This part closes the rod end of a 140 bar hydraulic cylinder on an underwater arm. There are seven cylinders to a vehicle, so 84 parts a year.

Depths are from the barrel's mouth inward:

- M28 x 1.5 thread: 0 to 9.5 mm.
- Bore of 25 mm at full size: 12.5 to 13.8 mm.
- Ramped relief round a 6 mm oil port centred at 18 mm; oil must pass freely there.
- The piston must be stopped at 23 mm, against a push of 6.9 kN.

The rod is 11.95 mm in diameter and slides at 17 mm/s. A bought wiper, 12 x 20 x 4 mm, keeps grit out. With the rod fully in, its end fitting comes to 12 mm outside the mouth, and a spanner 5 mm thick must still reach the rod between them. The barrel is anodised aluminium and stands in seawater.

I turn it from 6061-T6 and anodise it like the barrel, so the two make no galvanic pair. Bore and grooves are cut in one chucking, which keeps the rod's seal concentric with its guide.

A 34 mm flange seats on the barrel's mouth and stands out only 5 mm, leaving 7 mm for the spanner. About 5.2 mm of full thread carries the stop load: 6,900 / (π x 26.2 x 5.2 x 0.5) = 32 MPa in shear. The nose ends at 23 mm as the piston's stop, and is reduced to 19 mm so that oil can pass round it from the port.

The rod's O-ring groove is 1.7 mm deep for 2 mm cord. With the rod's play that leaves 1.725 mm, a 14% squeeze that still slides. The fixed ring has 1.5 mm. Pressure drives it outward onto the short length of full bore, but part of it stays on the ramp, so this seal needs a pressure test. Two 3 mm holes take a pin spanner.

The part in FreeCAD (millimetres):

```python
"""Gland. Its nose stops the piston; it holds the rod's seal and wiper.

z runs outward from the pin of the cylinder's tail eye: the barrel's mouth is at z = 152, and a depth from the mouth is 152 - z.
"""

import FreeCAD as App
import Part
from FreeCAD import Vector

Z = Vector(0, 0, 1)
GROOVE = {1.5: (1.2, 2), 2: (1.5, 2.7), 3: (2.5, 4)}  # O-ring cord: depth, width
SLIDING = 1.7
PLAY = 0.05
STROKE = 86
BORE = 25
ROD_D = 12
BARREL_L = 152
GLAND_THREAD = 28
WIPER_D, WIPER_W = 20, 4


def section(*corners):
    """Half the section of a turned piece: corners (diameter, z), or (diameter, z, chamfer)."""
    points, spots = [], [Vector(c[0] / 2, 0, c[1]) for c in corners]
    for k, (corner, here) in enumerate(zip(corners, spots)):
        beside = (spots[k - 1], spots[(k + 1) % len(spots)])
        points += [here + (p - here).normalize() * corner[2] for p in beside] if corner[2:] else [here]
    return Part.Face(Part.makePolygon(points + points[:1]))


def groove(d, z, cord, inside=False, depth=None):
    """The corners of an O-ring's groove that begins at z, in a diameter d."""
    depth, width = depth or GROOVE[cord][0], GROOVE[cord][1]
    root, lip = (d + 2 * depth, d) if inside else (d - 2 * depth, d - PLAY)
    return [(lip, z), (root, z), (root, z + width), (lip, z + width)][::-1 if inside else 1]


nose = 43 + STROKE
profile = section((ROD_D, nose, 0.6), (19, nose, 0.3), (19, 135), (BORE - PLAY, 135, 0.5), *groove(BORE, 136.5, 2), (BORE - PLAY, 143), (GLAND_THREAD, 143, 0.9), (GLAND_THREAD, 150, 0.9), (GLAND_THREAD - 2.4, 150),
                  (GLAND_THREAD - 2.4, BARREL_L), (34, BARREL_L, 0.3), (34, 157, 0.8), (WIPER_D, 157, 0.3), (WIPER_D, 157 - WIPER_W), (ROD_D, 157 - WIPER_W), *groove(ROD_D, 145, 2, True, SLIDING))
gland = profile.revolve(Vector(0, 0, 0), Z, 360)
for x in (13, -13):  # for a pin spanner
    gland = gland.cut(Part.makeCylinder(3 / 2, 2.5, Vector(x, 0, 157), -Z))

result = gland
Part.show(result)
```
